Two rods guide the rising mast of a patrol robot. This plate closes the top of the fixed tube and holds the rods' bushings. Datum: the tube's upper end, on its axis.

- Tube: 130 mm outside, bored to 125 mm for 13 mm down. Four M3 countersunk screws come in radially, 6 mm below the datum, at 45 degrees to the rods' line.
- Bushings: 28 mm bodies, 42 mm to each side, hanging down. Each has a 6 mm thick flange with four M4 screws on a 38 mm circle; their heads add 4 mm.
- The moving mast comes down to 16 mm above the datum.
- An actuator tube of 34 mm passes through the centre without touching.
- Two cables pass 45 mm behind the centre, in a snap bushing for a 22 mm hole in 16 mm material.
- Moment from the mast: 20 N m.

Yearly need: 120.

The room above is the tightest limit. Flange and screw heads take 10 of the 16 mm, so the plate may rise only a little over the tube. Its rim is 4 mm thick, which leaves 2 mm, and the rest of the 16 mm thickness goes down into the tube as a spigot.

The plate is turned from 6061 bar, then bored, drilled and tapped. The spigot measures 124.8 mm, a close fit that centres the rods on the mast. The rim rests on the tube's end and sets the height. Four radial M3 threads, 9 mm deep, hold the plate against tilting: in the worst direction two of them, 125 mm apart, take the 20 N m with 160 N each.

The centre hole is 36 mm, 1 mm clear of the actuator all round. Webs of 10 mm remain between it and the 28 mm bushing holes.

The model, in CadQuery:

```python
"""Guide plate. The datum, the tube's upper end, lies at z = 6; z points up and +y to the rear."""

import math

import cadquery as cq

PITCH = {3: 0.5, 4: 0.7, 5: 0.8, 6: 1, 6.35: 1.27, 8: 1.25, 10: 1.5, 12: 1.75}  # ISO coarse threads; 6.35 is 1/4-20 UNC
INNER_D = 130
GUIDE_T = 10
SPIGOT_H = 6
SKIRT_H = 12
ROD_X = 42
BUSHING = (28, 70, 48, 37, 6)
BUSHING_PCD = 38
SEAT_WALL = 2.5
WAY_D = 22
WAY_Y = 45
SIDES = (-1, 1)


def tapped(d, depth, x, z):
    """Blind threads, drilled three pitches deeper."""
    core, floor = (d - PITCH[d]) / 2, depth + 3 * PITCH[d]
    return (
        cq.Workplane("XY", origin=(x, 0, z))
        .polyline([(0, 0), (0, d / 2), (-depth, d / 2), (-depth, core), (-floor, core), (-floor - 0.6 * core, 0)])
        .close()
        .revolve(360, (0, 0), (1, 0))
    )


RODS = [(s * ROD_X, 0) for s in SIDES]
screw = BUSHING_PCD / 2 * math.cos(math.radians(45))
BUSHING_SCREWS = [(x + i * screw, y + j * screw) for x, y in RODS for i in SIDES for j in SIDES]

spigot = INNER_D / 2 - SEAT_WALL - 0.1
part = (
    cq.Workplane("XY", origin=(0, 0, SPIGOT_H - SKIRT_H))
    .circle(spigot)
    .extrude(SKIRT_H)
    .faces(">Z")
    .workplane()
    .circle(INNER_D / 2 - 0.5)
    .extrude(GUIDE_T - SPIGOT_H)
    .faces(">Z")
    .workplane()
    .hole(2 * 18)
)
part = part.faces("<Z or >Z").edges(cq.selectors.RadiusNthSelector(0)).chamfer(0.5)
part = part.faces("<Z").edges(cq.selectors.RadiusNthSelector(-1)).chamfer(1)
part = part.faces(">Z").edges(cq.selectors.RadiusNthSelector(-1)).chamfer(1)

part = part.faces(">Z").workplane(origin=(0, 0, GUIDE_T)).pushPoints(RODS).hole(BUSHING[0])
part = part.faces(">Z").workplane(origin=(0, 0, GUIDE_T)).pushPoints(BUSHING_SCREWS).hole(4)
part = part.faces(">Z").workplane(origin=(0, 0, GUIDE_T)).pushPoints([(0, WAY_Y)]).hole(WAY_D)

guide_screw = tapped(3, 9, spigot, SPIGOT_H - SKIRT_H / 2)
for k in range(4):
    part = part.cut(guide_screw.rotate((0, 0, 0), (0, 0, 1), 45 + 90 * k))

result = part
```
